A technician draws a 1.6 kg power module out of its bay by this handle, which also carries the cord's holder. Datum: module face (forward is out of the bay), centreline, underside.

- Pull: 80 N straight out. The plug adds 50 N either way through two tabs of the face, each 6 × 1, at x 11.5 and 31.5.
- At most 45 forward of the face.
- Behind the face it closes the underside as far as 30 back, where the base's floor steps down to it. Ahead of that step the base's floor lies 1 above the underside, with M3 threads at x −29, 23 back, and x 12, 21 back.
- The hood's side walls have their inner faces at x ±46.5 and are screwed on with M3, 19 back and 5.4 up. The face is notched at its lower corners, 5.5 high and in to x ±44.7, so that rims can pass.
- Cord holder: 52 wide, centred on x −15, from 34 to 9.5 forward, lying on the tray. It needs an edge to bear against and must be held down from below without standing proud.
- Bare hands touch the front edge. Black, earthed; 100,000 a year.

One sheet can be handle, floor and bracket, so I use 1 mm DC01 from a progressive die, powder-coated black and masked at the earth contacts.

The tray reaches 39.6 mm forward. Its front edge is folded back into a hem 3 mm high, so between the rims the hand meets a round edge. Rims that ran on to 40.2 would meet it with two cut edges, 0.6 mm ahead of the hem, so they end at 38.6, 1 mm behind the hem's nose. That leaves the hem's ends open to the hand, so the die coins the rims' cut edges and the hem's outer ones round, by 0.3 mm. The reliefs between hem and rims keep plain edges; at 1.2 mm they are too narrow for a fingertip. The hem's two back corners are still drawn square in plan, where a finger behind the hem can meet them; the blank must be rounded there too before the die is made. Rims 5.3 high stiffen the floor. From 13 mm behind the face they rise to 10 mm, where extruded collars take the hood's side screws.

A window behind the holder's front part gives it an edge to bear on. At the widest part of the window 92.8 − 57.5 = 35.3 mm of floor remains, so 80 N makes 2.3 MPa on average.

Two slots, 6.8 × 1.6, take the face's tabs with 0.3 mm of play in front and behind. The tail has two countersinks for the base screws. Three more, 4.5 wide, let the holder's fixings end flush underneath. The walls stand 0.1 mm inside the hood, as room for paint.

CAD program (FreeCAD, mm):

```python
"""Pull tray. Pull tray with rims and a hemmed front; its tail closes the underside of the shell."""

import FreeCAD as App
import Part
from FreeCAD import Vector

WIDTH = 95
SIDE = WIDTH / 2
T, R, GAP = 1, 1, 0.2  # sheet, inside bend radius, seams
LIP_H = 11
LAP_Y = 30
PAINT = 0.1  # room for powder on each face
HEAD_D = 5.5
SINK_HOLE = 4.2
COLLAR_H = 1.1
SIDE_SCREW_Z = 5.4
SHELL_SCREW_Y = 19
TRAY_SCREWS = [(-29, 23), (12, 21)]
INLET_X = 21.5
FACE_TABS_X, FACE_TAB_W = (INLET_X - 10, INLET_X + 10), 6  # in slots of the tray, against the plug's push and pull
TRAY_L = 39.6
RIM_H = 5.3
RIM_BACK = 1  # the rims end this far behind the hem's nose
EDGE_R = 0.3  # cut edges coined round, for bare hands
HEM_L = 5
WINDOW_X = -14.5
WINDOW_Y = -14.5
WINDOW = (57.5, 13)
WINDOW_EAR = 3
HOOK_X = -15
HOOK_Y = -34
HOOK_W = 52
HOOK_PEGS = [(k * (HOOK_W / 2 - 4.5), 7.5) for k in (-1, 0, 1)]
HOOK_PEG = 3
HOOK_PEG_HEAD = 4.5

PEG_SINKS = [(HOOK_X + x, HOOK_Y + y) for x, y in HOOK_PEGS]

X, Y, Z = Vector(1, 0, 0), Vector(0, 1, 0), Vector(0, 0, 1)
TOL = 0.01


def block(x0, x1, y0, y1, z0, z1):
    return Part.makeBox(x1 - x0, y1 - y0, z1 - z0, Vector(x0, y0, z0))


def plate(x, y, length, width):
    return block(x - length / 2, x + length / 2, y - width / 2, y + width / 2, 0, T)


def along(edge, axis):
    return isinstance(edge.Curve, Part.Line) and abs(edge.tangentAt(edge.FirstParameter).dot(axis)) > 0.999


def countersinks(body, places, head=HEAD_D, hole=SINK_HOLE):
    sinks = []
    for x, y in places:
        sinks.append(Part.makeCone(head / 2, hole / 2, (head - hole) / 2, Vector(x, y, 0)))
        sinks.append(Part.makeCylinder(hole / 2, 2 * T, Vector(x, y, 0)))
    return body.cut(sinks)


def collars(body):
    """Extruded and tapped M3: four threads, which bear over twice the screw's preload of 1 kN."""
    depth = T + COLLAR_H
    collar = Part.makeCylinder((3 + T) / 2, depth, Vector(x - depth, SHELL_SCREW_Y, SIDE_SCREW_Z), X)
    bore = Part.makeCylinder(3 / 2, 2 * SIDE, Vector(-SIDE, SHELL_SCREW_Y, SIDE_SCREW_Z), X)
    return body.multiFuse([collar, collar.mirror(Vector(0, 0, 0), X)]).removeSplitter().cut(bore)


x, hem, tail_h = SIDE - T - PAINT, -TRAY_L, LIP_H - 1

# floor and side walls, over the whole length
tray = block(-x, x, hem + RIM_BACK, LAP_Y - GAP, 0, tail_h)
tray = tray.makeFillet(R + T, [e for e in tray.Edges if along(e, Y) and e.CenterOfMass.z < TOL])
inside = block(-x + T, x - T, -TRAY_L, LAP_Y - GAP, T, tail_h + T)
inside = inside.makeFillet(R, [e for e in inside.Edges if along(e, Y) and e.CenterOfMass.z < T + TOL])
tray = tray.cut(inside)
tray = tray.cut(block(-SIDE, SIDE, -TRAY_L, SHELL_SCREW_Y - 6, RIM_H, tail_h)).removeSplitter()
rim_corners = [
    e
    for e in tray.Edges
    if along(e, X) and e.CenterOfMass.y < hem + RIM_BACK + TOL and e.CenterOfMass.z > RIM_H - TOL
]
tray = tray.makeFillet(2, rim_corners)

# the rims' cut edges are rounded as far as the step up to the tail
ahead = block(-SIDE, SIDE, -TRAY_L, SHELL_SCREW_Y - 6, -T, tail_h + T)
rims = tray.common(ahead).removeSplitter()
rims = rims.makeFillet(
    EDGE_R, [e for e in rims.Edges if along(e, Z) and e.CenterOfMass.y < hem + RIM_BACK + TOL]
)
tray = tray.cut(ahead).fuse(rims).removeSplitter()
tray = tray.cut(block(-SIDE + 3.5, SIDE - 3.5, -TRAY_L, hem + 2.5, -T, 2 * T))


def hem_point(y, z):
    return Vector(4.7 - SIDE, hem + y, z)


profile = Part.Wire(
    [
        # the floor takes over here
        Part.LineSegment(hem_point(1.5 * T, T), hem_point(2.5, T)).toShape(),
        Part.LineSegment(hem_point(2.5, T), hem_point(2.5, 0)).toShape(),
        Part.LineSegment(hem_point(2.5, 0), hem_point(1.5 * T, 0)).toShape(),
        Part.Arc(hem_point(1.5 * T, 0), hem_point(0, 1.5 * T), hem_point(1.5 * T, 3 * T)).toShape(),
        Part.LineSegment(hem_point(1.5 * T, 3 * T), hem_point(HEM_L, 3 * T)).toShape(),
        Part.LineSegment(hem_point(HEM_L, 3 * T), hem_point(HEM_L, 2 * T)).toShape(),
        Part.LineSegment(hem_point(HEM_L, 2 * T), hem_point(1.5 * T, 2 * T)).toShape(),
        Part.Arc(hem_point(1.5 * T, 2 * T), hem_point(T, 1.5 * T), hem_point(1.5 * T, T)).toShape(),
    ]
)
front = Part.Face(profile).extrude(Vector(2 * (SIDE - 4.7), 0, 0))
hem_edges = [  # the hem's ends and its back edge
    e
    for e in front.Edges
    if e.CenterOfMass.z > 3 * T - TOL and (along(e, Y) or e.CenterOfMass.y > hem + HEM_L - TOL)
]
front = front.makeFillet(EDGE_R, hem_edges)
tray = tray.fuse(front).removeSplitter()

# the cord holder bears on its front edge
window = plate(HOOK_X, WINDOW_Y, HOOK_W + 2 * GAP, WINDOW[1])
window = window.fuse(
    plate(WINDOW_X, WINDOW_Y + (WINDOW[1] - WINDOW_EAR) / 2, WINDOW[0], WINDOW_EAR)
).removeSplitter()
window = window.makeFillet(0.6, [e for e in window.Edges if along(e, Z)])
tray = tray.cut(window)

tab_slots = [plate(tab_x, T / 2, FACE_TAB_W + 4 * GAP, T + 3 * GAP) for tab_x in FACE_TABS_X]
tray = tray.cut(tab_slots)

tray = countersinks(tray, TRAY_SCREWS)
tray = countersinks(tray, PEG_SINKS, HOOK_PEG_HEAD, HOOK_PEG + GAP)
tray = collars(tray)

result = tray.removeSplitter()
Part.show(result)
```
